A hip damper has two identical adjusters, one for flexion and one for extension. Each throttles oil at up to 220 bar and is set by the prosthetist from the front of the damper body.

Measured inward from the body's front face, the hole begins with an M5 × 0.5 thread, 4.4 mm deep. The thread's 4.5 mm pilot hole runs on to 5.5 mm. From there a smooth 4 mm bore continues to a flat seat at 13 mm, where a 1.5 mm oil hole begins. A 3.5 mm side way, centred 10 mm below the face, joins the space in front of the seat; oil leaves through it in flexion and arrives through it in extension.

The adjuster must shut fully, change the flow gently over at least half a turn, keep its oil in, and never stand proud of the face. 600 a year.

Fine control comes from a slender tip in the 1.5 mm hole. It tapers by 3 degrees a side, from 1.58 to 1.34 mm across. One turn advances it 0.5 mm and changes the gap by 0.026 mm, which is about 0.12 mm² of opening. With the head flush the opening is 0.08 mm²; two thirds of a turn further in, it is shut.

Behind the tip a 2.5 mm neck leaves room for the oil between the seat and the side way. A 3.96 mm body guides the needle in the bore and carries a groove for a 2.2 × 1 O-ring. The thread is 3.5 mm long, so the needle can go in to its shut position before the thread runs out. It holds 12.6 mm² × 22 MPa = 277 N.

The thread alone doesn't stop the needle from being turned out past flush. It then stands proud, and after 0.9 mm, or 1.8 turns, its O-ring starts to leave the smooth bore and oil can spurt out. So once the needle is in and flush, the mouth of the body's thread is staked in two places over the 0.6 mm chamfer of the needle's head, each a quarter turn from the slot's ends, so that no metal enters the slot and locks it. The needle still turns in and back, and flush is its widest opening. A 0.3 mm chamfer would end at 4.4 mm across, and give the staked metal only 0.05 mm a side to bear on inside the 4.5 mm pilot hole; this one ends at 3.8 mm and gives it 0.35 mm. To change the O-ring, the stakes must first be cut away.

Every form but the 1 mm screwdriver slot is round, so it is turned from 303 stainless bar, which cuts cleanly at this size and resists sweat.

The part in FreeCAD (millimetres):

```python
"""Throttle needle. z = 0 is the end of its head, level with the body's front face when flush; depths into the body are negative z."""

import FreeCAD as App
import Part
from FreeCAD import Vector

NEEDLE_THREAD = 3.5
NEEDLE_SEAL_Z = -7.05
NEEDLE_CHAMFER = 0.6  # on the head; the mouth of the body's thread is staked over it, which stops the needle at flush
NEEDLE = [(0, -14.2), (0.67, -14.2), (0.79, -11.9), (1.25, -11.4), (1.25, -8.6), (1.98, -8.4), (1.98, NEEDLE_SEAL_Z - 0.65), (1.2, NEEDLE_SEAL_Z - 0.65), (1.2, NEEDLE_SEAL_Z + 0.65), (1.98, NEEDLE_SEAL_Z + 0.65),
          (1.98, -NEEDLE_THREAD), (2.2, -NEEDLE_THREAD), (2.5, 0.3 - NEEDLE_THREAD), (2.5, -NEEDLE_CHAMFER), (2.5 - NEEDLE_CHAMFER, 0), (0, 0)]
NEEDLE_SLOT_W, NEEDLE_SLOT_DEPTH = 1, 1


def outline(corners):
    """The face inside a list of (x, z) corners, on the XZ plane."""
    points = [Vector(x, 0, z) for x, z in corners]
    return Part.Face(Part.makePolygon(points + points[:1]))


def block(x, y, z):
    return Part.makeBox(x[1] - x[0], y[1] - y[0], z[1] - z[0], Vector(x[0], y[0], z[0]))


needle = outline(NEEDLE).revolve(Vector(0, 0, 0), Vector(0, 0, 1), 360)
needle = needle.cut(block((-3, 3), (-NEEDLE_SLOT_W / 2, NEEDLE_SLOT_W / 2), (-NEEDLE_SLOT_DEPTH, 0)))

result = needle
Part.show(result)
```
